The left side of a bench's seat cushion needs covering. Seen from the side, the cushion is 394 mm long and 58 mm thick, with a knee roll at the front that hangs 43 mm lower. The cushion widens from 288 mm at the rear to 364 mm at the front. The side's edges are rounded to 8 mm. A band 1 mm thick already wraps the rear, the top, the front, the roll and the underside, where it is stapled; it ends 8 mm in from the side, all the way round. This part closes the side and joins to that band. Thighs and hands rub here, sweat is wiped off daily, and the cushion gives under a sitting person. The yearly number is 2,000.

One piece covers the whole side, about 394 × 101 mm with the knee roll, so no seam crosses the place where thighs rub. It is 1 mm PU leathercloth, which stretches over the rounded edges and takes a stitched seam.

The panel bends round the 8 mm edge and meets the band where the rounding ends. The seam therefore lies on the flatter surface and not on the corner, which wears first. A 6 mm allowance runs on under the band and is stitched through. The panel lies one thickness lower than the band, so the band's edge covers the allowance.

It needs no staples, because the seam runs all round and the band is fixed under the board. The panel is cut flat with its allowance, which is notched at the tight corners and snipped in the hollow behind the knee roll, so that it can follow the curve. It is sewn to the band first, and the finished cover is then drawn over the cushion and stapled by the band.

CAD program (FreeCAD, mm):

```python
"""Seat left panel."""

import math

import FreeCAD as App
import Part
from FreeCAD import Vector

PAD_T = 58
COVER_T = 1
PAD_EDGE = 10
SEAM_LAP = 6
SEAT_REAR, SEAT_L, SEAT_W_REAR, SEAT_W, SEAT_EDGE = 114, 394, 288, 364, 8
SEAT_FRONT = SEAT_REAR + SEAT_L
KNEE_START = 426
SEAT_SIDE = [(SEAT_REAR, -COVER_T, 9), (KNEE_START, -COVER_T, 15), (475, -52, 22), (SEAT_FRONT, -21, 36), (SEAT_FRONT, PAD_T, 45), (SEAT_REAR, PAD_T, PAD_EDGE)]


def rounded(corners):
    """A face from corners (x, y, radius)."""
    points = [Vector(x, y, 0) for x, y, _ in corners]
    arcs = []
    for i, (_, _, radius) in enumerate(corners):
        point = points[i]
        back = (points[i - 1] - point).normalize()
        on = (points[(i + 1) % len(points)] - point).normalize()
        half = back.getAngle(on) / 2
        reach = radius / math.tan(half)
        middle = (back + on).normalize() * (radius / math.sin(half) - radius)
        arcs.append((point + back * reach, point + middle, point + on * reach))
    edges = []
    for i, (start, middle, end) in enumerate(arcs):
        edges.append(Part.LineSegment(arcs[i - 1][2], start).toShape())
        edges.append(Part.Arc(start, middle, end).toShape())
    return Part.Face(Part.Wire(edges))


def seat_half(x, inset):
    return (SEAT_W_REAR + (SEAT_W - SEAT_W_REAR) * (x - SEAT_REAR) / SEAT_L) / 2 - inset


def seat_outline(inset, rear, front):
    return [(x, side * seat_half(x, inset)) for x, side in ((rear, -1), (front, -1), (front, 1), (rear, 1))]


def seat_shape(inset):
    side = rounded(SEAT_SIDE).makeOffset2D(-inset).rotated(Vector(0, 0, 0), Vector(1, 0, 0), 90)
    points = [Vector(x, y, -PAD_T) for x, y in seat_outline(inset, 0, 2 * SEAT_FRONT)]
    outline = Part.Face(Part.makePolygon(points + points[:1])).extrude(Vector(0, 0, 3 * PAD_T))
    block = side.translated(Vector(0, -SEAT_W, 0)).extrude(Vector(0, 2 * SEAT_W, 0))
    seat = block.common(outline).Solids[0]
    faces = sorted(seat.Faces, key=lambda f: f.CenterOfMass.y)
    return seat.makeFillet(SEAT_EDGE - inset, faces[0].Edges + faces[-1].Edges)


def cover(inset):
    """The whole cover."""
    return seat_shape(inset).cut(seat_shape(inset + COVER_T))


seam = Vector(SEAT_REAR, seat_half(SEAT_REAR, SEAT_EDGE), 0)
seam_angle = math.degrees(math.atan2((SEAT_W - SEAT_W_REAR) / 2, SEAT_L))

# The panel runs from SEAM_LAP inside the seam's plane out to the cushion's side
ahead = Part.makeBox(4 * SEAT_L, SEAT_W, 4 * SEAT_L, Vector(-2 * SEAT_L, -SEAM_LAP, -2 * SEAT_L))
ahead = ahead.rotated(Vector(0, 0, 0), Vector(0, 0, 1), seam_angle).translated(seam)

result = cover(COVER_T).common(ahead)
Part.show(result)
```
